A robot arm hangs from a welded box boom. This is the box's upper wall, sloping 6.8° down toward the arm. It fits between two side plates 360 mm apart, along a straight edge 1,642 mm long, and is welded to them.

Take the middle of the wall's upper face as origin, x toward the arm, y to the right as you stand on the wall and look toward the arm. The arm's first motor has to come out through the wall at x = 670, y = 0. It measures 130 x 144 mm over its plug sockets and is 185 mm long without its shaft. A wire feeder, held by two M8 screws, stands about 60 mm above that spot. The cell already uses a stock push-in cap for 210 mm holes.

Six cable clamps with M5 screws sit on top: at x = -80, y = 146, 56, -34 and -124; and at x = -40, y = 95 and 5. When the arm reaches sideways and brakes, it twists the boom with up to 2,450 N m; the box is about 340 mm high at its middle. Painted with the boom, 60 a year.

The wall closes the box, and that is what makes the boom stiff in twist. Taking the box as 370 x 340 mm between wall centres, 2,450 N m gives a shear flow of about 10 N/mm, or 1 MPa in 10 mm plate. Strength is no issue; 10 mm S235 is chosen for stiffness and easy welding.

The plate is 1,640 x 358 mm, 2 mm shorter than the edge and 2 mm narrower than the space between the side plates. At the full 360 mm it would have no play in width and wouldn't drop in between them; the welds fill the 1 mm on each side. It is laser cut with square corners.

A motor of 130 x 144 mm has a diagonal of 194 mm, so it passes a 210 mm hole, which the stock cap then closes. That leaves 74 mm of plate on each side of the opening, at a width of 358 mm. The wire feeder above has to come off before the motor can be lifted out.

The six M5 threads go straight through and are tapped in a jig before welding. Ten millimetres of thread is plenty for cable clamps and saves weld studs.

CAD program (build123d, mm):

```python
"""Boom top. Its upper face is z = 0, and z points down into the box; the threads take the cable clamps"""

from math import asin, atan2, cos, degrees, hypot, radians, sin
from build123d import *

def polar(r, angle, centre=(0, 0)):
    return centre[0] + r * cos(radians(angle)), centre[1] + r * sin(radians(angle))


def corners(u, v, centre=(0, 0)):
    return [(centre[0] + a * u, centre[1] + b * v) for a, b in ((1, 1), (-1, 1), (-1, -1), (1, -1))]


def rounded(u, v, r, centre=(0, 0)):
    """The corner circles of a rectangle that reaches u and v to each side."""
    return [(*p, r) for p in corners(u - r, v - r, centre)]


def span(a, b):
    return round(hypot(b[0] - a[0], b[1] - a[1]))


PITCH = {3: 0.5, 4: 0.7, 5: 0.8, 6: 1, 8: 1.25, 10: 1.5, 12: 1.75, 16: 2, 20: 1.5, 25: 1.5}  # M20 and M25 are gland threads
TAP_DRILL = {3: 2.5, 4: 3.3, 5: 4.2, 6: 5, 8: 6.8, 10: 8.5, 12: 10.2, 16: 14, 20: 18.5, 25: 23.5}
PAD_Z = 3160
CLIP_SCREW = 20
SUPPLY_D = 4 * [32] + 2 * [12]
SUPPLY_CLAMPS = [(-80, lane) for lane in (120, 30, -60, -150)] + [(-40, 75), (-40, -15)]
SERVICE_HOLE, BOOM_SERVICE = 210, (670, 0)  # the arm's first motor comes out here
CAP = (590, 810, 25)
BOOM_Z, BOOM_FLOOR, BOOM_HALF, BOOM_PLATE = PAD_Z + CAP[2], 15, 190, 10
BOOM_SIDE = [(910, BOOM_Z + BOOM_FLOOR), (2740, BOOM_Z + BOOM_FLOOR), (2740, 3640), (1110, 3446), (1000, 3446)]
CUT = Mode.SUBTRACT
WAYS = {"+X": (1, 0, 0), "-X": (-1, 0, 0), "+Y": (0, 1, 0), "-Y": (0, -1, 0), "+Z": (0, 0, 1), "-Z": (0, 0, -1)}
CENTRE = [(0, 0)]
ON_BASE = (Align.CENTER, Align.CENTER, Align.MIN)
UNDER_FACE = (Align.CENTER, Align.CENTER, Align.MAX)


def across(axis, level):
    return {"X": Plane.YZ.offset(level), "Y": Plane.XZ.offset(-level), "Z": Plane.XY.offset(level)}[axis]


def spots(side, level, points=CENTRE):
    """Places on the face that looks toward side, each with its z out of the face."""
    plane = across(side[1], level)
    return [Plane(plane.from_local_coords(tuple(p[:2])), plane.x_dir, WAYS[side]).location for p in points]


def band(circles, grow=0):
    """The outline that runs anticlockwise round circles (u, v, r); a negative radius is a hollow."""
    circles = [(u, v, r + grow) for u, v, r in circles]
    pairs = list(zip(circles, circles[1:] + circles[:1]))
    normals = [degrees(atan2(b[1] - a[1], b[0] - a[0]) + asin((a[2] - b[2]) / hypot(b[0] - a[0], b[1] - a[1]))) - 90 for a, b in pairs]
    with BuildSketch() as sketch:
        with BuildLine():
            for k, (a, b) in enumerate(pairs):
                before, after = normals[k - 1], normals[k]
                sweep = (after - before) % 360 - (360 if a[2] < 0 else 0)
                ThreePointArc(*(polar(a[2], before + sweep * f, a) for f in (0, 0.5, 1)))
                Line(polar(a[2], after, a), polar(b[2], after, b))
        make_face()
    return sketch.sketch


def prism(sketch, start, end, axis="Z", mode=Mode.ADD):
    extrude(across(axis, start) * sketch, end - start, dir=WAYS["+" + axis], mode=mode)


def rod(d, start, end, axis="Z", at=CENTRE, mode=Mode.ADD):
    with Locations(*spots("+" + axis, min(start, end), at)):
        Cylinder(d / 2, abs(end - start), align=ON_BASE, mode=mode)


def bore(d, start, end, axis="Z", at=CENTRE):
    rod(d, start, end, axis, at, CUT)


def drill(places, d, depth):
    with Locations(*places):
        Cylinder(d / 2, depth, align=UNDER_FACE, mode=CUT)


def tap(places, m, depth, blind=True):
    drill(places, m, depth)
    if blind:
        drill(places, TAP_DRILL[m], depth + 2 * PITCH[m])


def slab(width, height, thick, corner=0):
    if corner:
        prism(band(rounded(width / 2, height / 2, corner)), 0, thick)
    else:
        Box(width, height, thick, align=ON_BASE)


def clip_screw(d):
    return max(CLIP_SCREW, d / 2 + 10)


with BuildPart() as top:
    slab(span(*BOOM_SIDE[2:4]) - 2, 2 * (BOOM_HALF - BOOM_PLATE) - 2, BOOM_PLATE)  # 1 mm of play at each edge, which the welds fill
    bore(SERVICE_HOLE, 0, BOOM_PLATE, at=[BOOM_SERVICE])
    tap(spots("+Z", BOOM_PLATE, [(x, y + clip_screw(d)) for d, (x, y) in zip(SUPPLY_D, SUPPLY_CLAMPS)]), 5, BOOM_PLATE, blind=False)

result = top.part
```
